Each end of a conveyor's two side channels needs a plate that closes it and joins it to the next frame section. The channel is 105 mm deep with 41.3 mm flanges, in 2.66 mm sheet with 5.3 mm outside bend radii; measured from its mid-depth and the web's inner face, two M10 bolts lie 22.25 mm up and down, 22.2 mm out, and at the tail end an M16 take-up screw also passes through, 4.35 mm down and 20.9 mm out. The joint carries up to 840 N vertically (0.89 N/mm × 1886 mm / 2), and at the tail a stiff block, 70 mm high and centred at mid-depth, presses on it with 900 N toward the channel; 1,200 plates a year are needed, for use indoors.

This plate turns an open channel end into a flat bolting face. It is laser-cut from 4.76 mm S235, tumbled, welded to the web and both flanges, and powder coated with the channel. Its outline, 105 × 41.3 mm, follows the channel, with two corners rounded to 5.3 mm so that it lies flush with the bends.

Two 11 mm holes take the bolts. The 27 mm hole between them is centred on the bolt line, and still passes the off-centre M16 screw with about 1 mm to spare. As the plate is then symmetrical about mid-depth, one part serves all four channel ends, though only the tail needs the large hole.

The block's ends press 15 mm from the flanges. Ignoring the web's support, bending across the 27 mm hole is 450 N × 15 mm / 54 mm³ = 125 MPa, within S235's 235 MPa.

CAD program (FreeCAD, mm):

```python
"""Coupling plate. The origin lies on the bolt line, at mid-depth and mid-thickness; x points away from the web, y is up.
The web's inner face, at x = -GAUGE, is the channel's back."""

import FreeCAD as App
import Part
from FreeCAD import Vector

GA12 = 2.66
PLATE_THIN = 4.76
BOLT_HOLE = 11
FLANGE = 41.3
GAUGE = 22.2  # line of the bolt holes, from the web's inner face
TOP, DEPTH = 798, 105
BED_MID = TOP - DEPTH / 2
COUPLING_PITCH, COUPLING_HOLE = 44.5, 27
COUPLING_ZS = (BED_MID + COUPLING_PITCH / 2, BED_MID - COUPLING_PITCH / 2)


def end_cap(*holes):
    """Butts on a channel's end, and is welded to its web and both flanges. Each hole: its height above the channel's middle, and its diameter."""
    plate = Part.makeBox(FLANGE, DEPTH, PLATE_THIN, Vector(-GAUGE, -DEPTH / 2, -PLATE_THIN / 2))
    corners = [e for e in plate.Edges
               if abs(e.CenterOfMass.x + GAUGE) < 0.01 and abs(e.CenterOfMass.z) < 0.01]
    plate = plate.makeFillet(2 * GA12, corners)  # flush with the channel's bends
    for z, d in holes:
        plate = plate.cut(Part.makeCylinder(d / 2, PLATE_THIN + 2, Vector(0, z, -PLATE_THIN / 2 - 1)))
    return plate


result = end_cap((0, COUPLING_HOLE), *[(z - BED_MID, BOLT_HOLE) for z in COUPLING_ZS])
Part.show(result)
```
